If the control fails, something solid must end the travel of a robot's elbow. This part stands still on the flange of the elbow's reducer while a cup in the upper arm turns round it.

Datum: the elbow axis and the flange's outer face; angles from the middle screw, with the arm at zero.
- Under the 16 mm flange: M6 threads at radius 61, at 0 and ±30°.
- 6 mm dowels at radius 61, ±15°, standing 14 above the flange.
- Reducer's body inside the block: radius 54, rising 24 above the flange.
- Cup: free from radius 52.5 to 69, roof 31 above the flange.
- Elastic pads in the cup: radius 56 to 67.5, 8 to 31 above the flange, faces at ±123°. Contact is due at 82° of travel.
- Groove in the roof: radius 60, 12 wide, 9 deep, ends at ±114.2°. Metal contact is due at 92°.
- Load at metal contact: 412 N m.
- 300 a year.

Two contacts are wanted from one piece: a broad face for the pads and a hard nose for the groove. A curved block milled from C45 gives both.

The block runs from radius 55 to 66.5 and is 28.5 mm high, 2.5 below the cast roof. Pads at ±123° that must touch after 82° put its ends at ±41°.

Two noses rise to 39 mm at ±15°, 1 mm short of the groove's floor. Each is 15 × 10 mm with round ends, like the groove. At metal contact one nose takes 412 / 0.060 = 6.9 kN. With the force 6.5 mm above its root, that bends it to about 175 MPa, within C45's yield.

Notches 12 mm wide sink the three screws to 20 mm, between and beside the noses. At 14 kN each the screws hold 6.3 kN by friction, and the dowels take the rest. The dowel holes are blind, so the pins can't work out.

CAD program (CadQuery, mm):

```python
"""Elbow stop."""

import math
import cadquery as cq

DOWEL_SLIP = 0.05
CLEARANCE = {3: 3.4, 4: 4.5, 5: 5.5, 6: 6.6, 8: 9, 10: 11, 12: 14}
CUP_GAP = 2.5  # between the cast faces of a cup and what passes them
STOP_NOTCH, STOP_END = 12, 11  # stop blocks in the cups: notches for their screws, degrees past the last screw
STOP_NOSE, STOP_GROOVE, STOP_PLAY = (15, 10), (12, 9), 1  # length and width of a block's noses; width and depth of their milled groove in the cup's roof


def polar(r, angle):
    return r * math.cos(math.radians(angle)), r * math.sin(math.radians(angle))


def sector(inner, outer, start, end):
    middle = (start + end) / 2
    return (
        cq.Workplane("XY")
        .moveTo(*polar(inner, start))
        .threePointArc(polar(inner, middle), polar(inner, end))
        .lineTo(*polar(outer, end))
        .threePointArc(polar(outer, middle), polar(outer, start))
        .close()
    )


# The reducer: its flange seats on z = 0
flange, pilot, pcd, count = 16, 108, 122, 12
DOWEL_6 = (6, 40)
STOP_DOWEL_IN = 10

# A dowelled block under three screws of a reducer's case
w = 11.5
roof = 47  # of the cup, from the reducer's seat
notch_z = 20
screw_d = 6

inner = pilot / 2 + STOP_PLAY
outer = inner + w
top = roof - CUP_GAP - flange
tip = roof + STOP_GROOVE[1] - STOP_PLAY - flange
nose_r = inner + STOP_NOSE[1] / 2
pitch = 360 / count
half = pitch + STOP_END
dowel_room = DOWEL_6[1] - STOP_DOWEL_IN - flange + 0.5  # The depth of the block's blind holes, which keep the dowels in.

block = sector(inner, outer, -half, half).extrude(top)

# On the block's top, between the notches.
noses = (
    cq.Workplane("XY", origin=(0, 0, top))
    .polarArray(nose_r, -pitch / 2, pitch, 2)
    .slot2D(*STOP_NOSE, 90)
    .extrude(tip - top)
)

notches = (
    cq.Workplane("XY", origin=(0, 0, notch_z))
    .polarArray(pcd / 2, -pitch, 2 * pitch, 3)
    .rect(2 * w, STOP_NOTCH)
    .extrude(tip)
)

screw_holes = (
    cq.Workplane("XY", origin=(0, 0, -1))
    .polarArray(pcd / 2, -pitch, 2 * pitch, 3)
    .circle(CLEARANCE[screw_d] / 2)
    .extrude(notch_z + 1.5)
)

dowel_holes = (
    cq.Workplane("XY", origin=(0, 0, -1))
    .polarArray(pcd / 2, -pitch / 2, pitch, 2)
    .circle((DOWEL_6[0] + DOWEL_SLIP) / 2)
    .extrude(dowel_room + 1)
)

result = block.union(noses).cut(notches).cut(screw_holes).cut(dowel_holes)
```
